Under the thin deck cover of an indoor luggage robot, a removable lid gives a hand access to the plugs of the electronics, which lie 60 to 210 mm ahead of the wheel axle. It closes an opening in a 4 mm deck plate and must lie flush with it, on the same supports: two side flanges, which begin 71 mm to each side of the middle and have free M5 nuts 80 mm out, at 100 and 182 mm ahead of the axle, and a cross flange from 23 to 46 mm ahead, with one M5 nut in the middle at 32 mm. The deck plate itself needs the side flanges' nuts at 59, 141 and 223 mm; the lid must bear 300 N anywhere, in dry rooms, and 50 are made a year.

The lid has to be flush, so it is laser-cut from the deck plate's own thickness, 4 mm of 5052-H32. Its body is 140 mm wide and just passes between the side flanges, which makes the opening as wide as they allow. It runs from 23 to 226 mm ahead of the axle, past the plugs at both ends.

Four ears, 24 mm wide, reach 90 mm from the middle to the free nuts and leave the flange between them to the deck plate. The rear edge lies on the cross flange. Five sunk M5 screws hold it; their countersinks are 11.2 mm across, so that no head lifts the cover.

The front edge overhangs the front ears' screws by 44 mm. With 300 N there, the plate sees 13.2 Nm lengthwise on 140 × 4²/6 = 373 mm³, or 35 MPa. It bends more crosswise, as only the ears carry it there: in the middle of that edge, 300 N on the 160 mm between the screws give 300 × 160/4 = 12 Nm. If just the 56 mm from the front edge to the back of the front ears take this, on 56 × 4²/6 = 149 mm³, they see 80 MPa, half of the 160 MPa that 5052-H32 bears at least before it yields. Corners are rounded to 5 mm.

The part in OpenSCAD (millimetres):

```openscad
// Hatch. All plugs of the electronics are reached through it.

$fn = 96;

DECK_T = 4;
WALL_X = 46;
WALL_FLANGE = 23;
WALL_SCREW_EDGE = 14;
SIDE_X = 141;
SIDE_Y = 94;
SIDE_PITCH = 41;
HATCH_FRONT = -226;
HATCH_HALF = 70;
HATCH_EAR = [24, 20];
CLEAR = 5.5;
SINK = 11.2;
SIDES = [-1, 1];

WALL_SCREW_X = WALL_X - WALL_SCREW_EDGE;
SIDE_SCREW_Y = SIDE_Y - WALL_SCREW_EDGE;
EAR_STEPS = [-1, 1];
EAR_POINTS = [for (side = SIDES, k = EAR_STEPS) [k * SIDE_PITCH - SIDE_X, side * SIDE_SCREW_Y]];
HATCH_POINTS = concat(EAR_POINTS, [[-WALL_SCREW_X, 0]]);

FILLET = 5;
eps = 0.01;

// It lies on the front cross wall, and with four ears on the side walls.
module hatch_plan() {
    end = WALL_FLANGE - WALL_X;
    w = HATCH_EAR[0];
    reach = HATCH_EAR[1];

    // Rounds the outer and the inner corners.
    offset(r = FILLET) offset(r = -2 * FILLET) offset(r = FILLET)
        union() {
            translate([HATCH_FRONT, -HATCH_HALF])
                square([end - HATCH_FRONT, 2 * HATCH_HALF]);
            for (k = EAR_STEPS)
                translate([k * SIDE_PITCH - SIDE_X, 0])
                    square([w, 2 * (HATCH_HALF + reach)], center = true);
        }
}

// Through hole with a 90 degree countersink, open at the top of the plate.
module countersunk_hole() {
    depth = (SINK - CLEAR) / 2;

    translate([0, 0, -eps])
        cylinder(d = CLEAR, h = DECK_T + 2 * eps);
    translate([0, 0, DECK_T - depth])
        cylinder(r1 = CLEAR / 2, r2 = SINK / 2 + eps, h = depth + eps);
}

difference() {
    linear_extrude(DECK_T) hatch_plan();
    for (p = HATCH_POINTS)
        translate(p) countersunk_hole();
}
```
